In a wooden hand worked by the wearer's fingers, each rocker is a pair of plates 6.8 mm apart, and this is the plate from whose side the drive pin is pushed in. Along the plate from its pivot, it turns up to 42° on a fixed flat axle of 7.4 × 3 mm, holds the drive pin's 7.4 × 3 mm head at 22.5 mm and a key end of 4.2 × 3 mm at 56 mm, both lying flat along the plate. The wearer's 10 N acts at the key and 25 N at the drive pin, shared by the two plates, once or twice a second; 12,000 plates a year.

Half the load is small: 5 N × 33.5 mm = 168 N·mm at the drive pin. One layer of 3 mm birch plywood, 11 mm wide there and less its 3.2 mm slot, sees about 3 MPa. The pivot sets the width instead.

The flat axle measures 7.98 mm over its corners, so it turns in an 8.4 mm hole. A hub of 6.4 mm radius leaves 2.2 mm of wood round that.

The drive pin enters from this side, so its slot has to take the full 7.4 mm head. It is cut 7.3 mm long and grips the two narrow edges. The key slot at 56 mm has spring tongues, because the key end is solid.

The plate runs on to 62.5 mm, so the key has wood beyond it, and the end is tapered and rounded. The two windows are ornamental. All of it is one laser-cut outline.

CAD program (FreeCAD, mm):

```python
"""Outer rocker plate."""

import FreeCAD as App
import Part
from FreeCAD import Vector
from math import sin, tan

T = 3
PRESS = 0.1  # a joint grips on two cut edges, by this much; the kerf is set on a test strip of each batch of sheet
SLACK = 0.2  # room across the sheet's thickness in every mortise and slot: sheet 0.3 under to 0.2 over size fits
RELIEF, TONGUE, OVERHANG = 0.2, 0.7, 0.6  # a hairline cut, the spring tongue that it frees, and how far both run past the joint
KEY = 4.2
WIDE_KEY, WIDE_HOLE = 7.4, 8.4
ROCKER_ARM = 56
ROCKER_PIN = 22.5


def both_sides(points, axis):
    """Half an outline and its mirror image, with coordinate 0 or 1 negated."""
    return [*points, *[tuple(-v if k == axis else v for k, v in enumerate(p)) for p in reversed(points) if p[axis]]]


def polygon(corners):
    """A face through corners (x, y) or (x, y, radius)."""
    points = [Vector(c[0], c[1], 0) for c in corners]
    path = []
    for k, corner in enumerate(corners):
        p = points[k]
        if len(corner) == 2:
            path.append([p])
        else:
            a = (points[k - 1] - p).normalize()
            b = (points[(k + 1) % len(points)] - p).normalize()
            r, half = corner[2], a.getAngle(b) / 2
            path.append([p + a * (r / tan(half)), p + (a + b).normalize() * (r / sin(half) - r), p + b * (r / tan(half))])
    edges = []
    for here, there in zip(path, path[1:] + path[:1]):
        if len(here) == 3:
            edges.append(Part.Arc(*here).toShape())
        edges.append(Part.LineSegment(here[-1], there[0]).toShape())
    return Part.Face(Part.Wire(edges))


def plate(corners):
    """The polygon through corners, as thick as the sheet."""
    return polygon(corners).extrude(Vector(0, 0, T))


def window(*corners, radius=0.5):
    return plate([(*c, radius) for c in corners])


def tongue(wall, end):
    """Corners from a gripping edge at x = wall round the far side of its tongue, whose root lies at y = end."""
    return [(wall, RELIEF / 2), (wall + TONGUE, RELIEF / 2), (wall + TONGUE, end), (wall + TONGUE + RELIEF, end)]


def mortise(width):
    """Grips a tab or key of that width by its two cut edges, and clears its thickness."""
    x, y = width - PRESS, T + SLACK
    return Part.makeBox(x, y, T, Vector(-x / 2, -y / 2, 0))


def sprung_mortise(width):
    """A mortise whose two gripping edges are spring tongues."""
    wall, half = (width - PRESS) / 2, (T + SLACK) / 2
    end = both_sides([(wall, half), *tongue(wall, half + OVERHANG)], 1)
    return plate([*end, *((-x, -y) for x, y in end)])


def rocker_plate(pin):
    outline = plate(both_sides([(0, 6), (12, 5.5), (ROCKER_ARM + 2, 5.5, 2), (ROCKER_ARM + 6.5, 2.2, 1.5)], 1))
    piece = outline.fuse(Part.makeCylinder(6.4, T)).removeSplitter()
    return piece.cut([
        Part.makeCylinder(WIDE_HOLE / 2, T),
        mortise(pin).translated(Vector(ROCKER_PIN, 0, 0)),
        sprung_mortise(KEY).translated(Vector(ROCKER_ARM, 0, 0)),
        window((27, 3.6), (34, -0.2), (47, -0.2), (48, 3.6)),
        window((8, -3.6), (19, -3.6), (12.5, 0.8), (8, 0.8)),
    ])


result = rocker_plate(WIDE_KEY)
Part.show(result)
```
